A window cleaning robot blows its fan's exhaust out through a window in each side of its housing. This part fills that window. Heights are from the glass, x from the housing's middle plane.

- The window is 93 mm long and runs from z = 55 to 75.3, with upper corners of radius 6. The shell there is 2 mm thick, ABS.
- The outer surface continues the shell's. At mid-length it runs from x = 65, z = 55 over a shoulder to x = 41, z = 62.5, then almost upright to z = 78.5. The foot of that upright face rises by 4 mm toward the window's ends.
- At least 240 mm² stays open for air, all in the upright face. No opening is wider than 2.5 mm.
- It goes in from inside and can't be pulled out from outside.
- It looks like the grey housing round it.
- 100,000 a year.

The part is a piece of the housing's skin with air slots in it, so it follows the shell's surface and leaves a 0.25 mm gap all round. It is moulded in ABS, which welds to the ABS shell and takes the same paint.

Twenty upright slots, 1.8 mm wide at a pitch of 4.4 mm, open about 270 mm². Their lower ends follow the rising foot of the upright face, so the tallest are in the middle. All slots run along x and widen outward. The mould opens in that direction too, and needs no slide. All the part's edges have 0.6° of draft and taper outward, since even the upper one, about 3 mm deep, would scrape along the mould without it. The gap over that edge grows by 0.04 mm at most.

The body is 3.1 mm deep. At both ends a flange about 1 mm thick reaches 2.75 mm behind the shell. It stops the part from coming out and gives the weld its area, without showing from outside.

The model, in build123d:

```python
"""Waist insert."""

import functools
import math
from build123d import *

WALL = 2
RIB_DRAFT = 0.6
LOBE_R, LOBE_Y, WAIST = 71.5, 74, 65
SEAM_Z = 34.5
CREASE_Z = 56
TOP_Z = 82
PLINTH_R, PLINTH_Y, PLINTH_WAIST = 44.5, 59.5, 40.7
FOOT_Z, FOOT_RISE, FOOT_REACH = 62.5, 10.5, 110  # the plinth's foot is lowest at the waist
RIDGE_Z, RIDGE_DROP = 78.5, 3  # upper edge of the upright face
CROWN_WAIST, CROWN_END = 1, 3
PANEL_R, PANEL_FRONT, PANEL_REAR = 38.7, 52, -62
DECK_T = 1.8
INSERT_L, INSERT_Z, INSERT_TOP, INSERT_CORNER = 93, 55, 75.3, 6
INSERT_GAP, INSERT_FLANGE, INSERT_T = 0.25, 3, 3.1
SLOTS, SLOT_PITCH, SLOT_W, SLOT_TOP = 20, 4.4, 1.8, 73.3


def slope(degrees):
    return math.tan(math.radians(degrees))


def polar(r, degrees):
    return r * math.cos(math.radians(degrees)), r * math.sin(math.radians(degrees))


def contour(r, front, rear, waist, height):
    """Two lobes of radius r joined by a hollow waist; height is a function of y."""
    lean = 2 * math.atan2(r - waist, (front - rear) / 2)
    lobe = [polar(r, math.degrees(-lean + k * (math.pi + 2 * lean) / 16)) for k in range(17)]
    end_x, end_y = lobe[0][0], (front - rear) / 2 + lobe[0][1]
    side = [(waist + (end_x - waist) * (k / 4) ** 2, (front + rear) / 2 - end_y * k / 4) for k in range(-4, 5)]
    runs = [[(x, front + y) for x, y in lobe], [(-x, y) for x, y in side], [(-x, rear - y) for x, y in lobe], side[::-1]]
    return Wire([Edge.make_spline([(x, y, height(y)) for x, y in run], parameters=list(range(len(run)))) for run in runs])


def foot_rise(y):
    return math.sin(math.pi / 2 * y / FOOT_REACH) ** 2


@functools.cache
def skin(deep=0):
    """The upper housing as one solid, or the room that lies deep under its surface."""
    lobes = lambda step, z: contour(LOBE_R - step - deep, LOBE_Y, -LOBE_Y, WAIST - step - deep, lambda y: z)
    plinth = lambda out, z: contour(PLINTH_R + out - deep, PLINTH_Y, -PLINTH_Y, PLINTH_WAIST + out - deep, z)
    rim = lobes(0, SEAM_Z - deep)
    crease = [lobes(step, CREASE_Z + up - 0.6 * deep) for step, up in ((0.4, -0.7), (0.65, 0), (1.2, 0.55))]
    cove = [plinth(out, lambda y: FOOT_Z + FOOT_RISE * foot_rise(y) + up - deep) for out, up in ((1.4, -0.4), (0.4, 0.1), (0, 1.1))]
    middle, spread = (LOBE_Y + PLINTH_Y) / 2, (LOBE_R + LOBE_Y) / (PLINTH_R + PLINTH_Y) / 2 + 0.5
    crown = lambda y: (CREASE_Z + FOOT_Z) / 2 + CROWN_WAIST + (FOOT_RISE / 2 + CROWN_END - CROWN_WAIST) * foot_rise(y / spread) - 0.8 * deep
    shoulder = contour((LOBE_R + PLINTH_R) / 2 - deep, middle, -middle, (WAIST + PLINTH_WAIST) / 2 - deep, crown)
    ridge = plinth(-0.6, lambda y: RIDGE_Z - RIDGE_DROP * (y / (PLINTH_R + PLINTH_Y)) ** 6 - 0.75 * deep)
    top_r = PANEL_R + 0.7 - 0.9 * deep
    top = contour(top_r, PANEL_FRONT + 1.5 * deep, PANEL_REAR, top_r, lambda y: TOP_Z - 1 - (1 + DECK_T) * deep / WALL)
    bands = [[rim, crease[0]], crease, [crease[2], shoulder, cove[0]], cove, [cove[2], ridge], [ridge, top]]
    faces = [face for band in bands for face in Shell.make_loft(band, ruled=len(band) == 2).faces()]
    return Solid(Shell([Face(rim), *faces, Face(top)])).fix()


def waist_window(inset=0, flange=0):
    """The room of the right waist insert, drawn through the shell along x, with draft all round."""
    ends = []
    for x in (PANEL_R - 8, LOBE_R):
        grow = (WAIST - 10 - x) * slope(RIB_DRAFT)
        half, low = INSERT_L / 2 + flange - inset + grow, INSERT_Z + inset - grow
        top = INSERT_TOP - inset - flange / 2 + (PANEL_R - x) * slope(RIB_DRAFT)  # true to size near the upright face
        with BuildSketch(Plane.YZ.offset(x)) as outline:
            Polygon((-half, low), (half, low), (half, top), (-half, top), align=None)
            fillet(outline.vertices().group_by(Axis.Y)[-1], INSERT_CORNER - inset)
        ends.append(outline.sketch.face().outer_wire())
    return Solid.make_loft(ends, ruled=True)


def insert_slots():
    """Exhaust slots, whose lower ends follow the plinth's foot."""
    slots = []
    for k in range(SLOTS):
        y = (k - (SLOTS - 1) / 2) * SLOT_PITCH
        low = FOOT_Z + FOOT_RISE * foot_rise(y) + 1.7
        high = SLOT_TOP - max(abs(y) - INSERT_L / 2 + INSERT_CORNER, 0) / 2
        ends = [Wire.make_rect(SLOT_W + grow, high - low + grow, Plane((x, y, (low + high) / 2), x_dir=(0, 1, 0), z_dir=(1, 0, 0))) for x, grow in ((PANEL_R - 3, -0.1), (PLINTH_R + 1, 0.2))]
        slots.append(Solid.make_loft(ends, ruled=True))
    return slots


with BuildPart() as flange:  # lies behind the shell at both ends
    add(skin(WALL + 0.03))
    add(waist_window(INSERT_GAP, INSERT_FLANGE), mode=Mode.INTERSECT)
with BuildPart() as body:
    add(skin())
    add(waist_window(INSERT_GAP), mode=Mode.INTERSECT)
    add(flange.part)
    add(skin(INSERT_T), mode=Mode.SUBTRACT)
    add(insert_slots(), mode=Mode.SUBTRACT)

result = body.part
```
